- Carries the return pulley of a toothed belt that pulls a printing bridge; it turns with the pulley at up to 75 rpm.
- Datum: the inner face of an 80 mm wide beam that the shaft crosses.
- Bearings: two 6004 (bore 20, 12 wide), from -12 to 0 and from 80 to 92. Their housings are open at the back and end at -15 and 95; nothing should stick out past them.
- Pulley: bought, bore 20 with a 6 mm keyway and a set screw, from 37 to 77; the belt's middle is at 62.
- Worst belt load: 1,700 N across the shaft.
- The rings must slide on by hand, as the shaft brings the two housings into line.
- Quantity: two a year.

One plain diameter lets the shaft slide through both bearings and the pulley, so there are no shoulders. It is turned from C45 bar to 20 g6 with 0.5 mm chamfers; the bearing rings are then bonded in place.

At 108 mm long it passes each bearing by 2 mm and stays 1 mm inside each housing.

A single keyway, 6 wide, 3.5 deep and 28 long, sits near the belt's middle for the pulley's key. That is also the most loaded section. With 92 mm between bearing centres the moment is 1,700 x 68 x 24 / 92 = 30,200 N mm. Over the 642 mm³ left beside the keyway this gives 47 MPa, which is low for C45.

CAD program (CadQuery, mm):

```python
"""Idler shaft, along z from its inner end, which lies at -14 from the beam's inner face."""

import cadquery as cq

LEAD_IN = 0.5
CELL = 40
FRAME_W = 1760
INNER_X = FRAME_W / 2 - 2 * CELL
OUTER_X = FRAME_W / 2
SLIP_FIT = 0.02  # shafts g6: an inner ring slides to where its outer ring holds it, and is bonded there with retaining compound
KEY_W, KEY_SUNK, KEY_LS = 6, 3.5, {"pulley": 28}  # DIN 6885 A
TIMING_X = 862
SHAFT_D = 20
IDLER_SHAFT_X = (INNER_X - 14, OUTER_X + 14)
PULLEY_KEY_X = TIMING_X - 2


def keyway(d, z, length):
    """The seat of a parallel key in a shaft along z, open toward x."""
    return (
        cq.Workplane("YZ", origin=(d / 2 - KEY_SUNK, 0, z))
        .slot2D(length, KEY_W, 90)
        .extrude(KEY_W)
    )


ends = IDLER_SHAFT_X

result = (
    cq.Workplane("XY")
    .circle((SHAFT_D - SLIP_FIT) / 2)
    .extrude(ends[1] - ends[0])
    .edges("%CIRCLE")
    .chamfer(LEAD_IN)
    .cut(keyway(SHAFT_D, PULLEY_KEY_X - ends[0], KEY_LS["pulley"]))
)
```
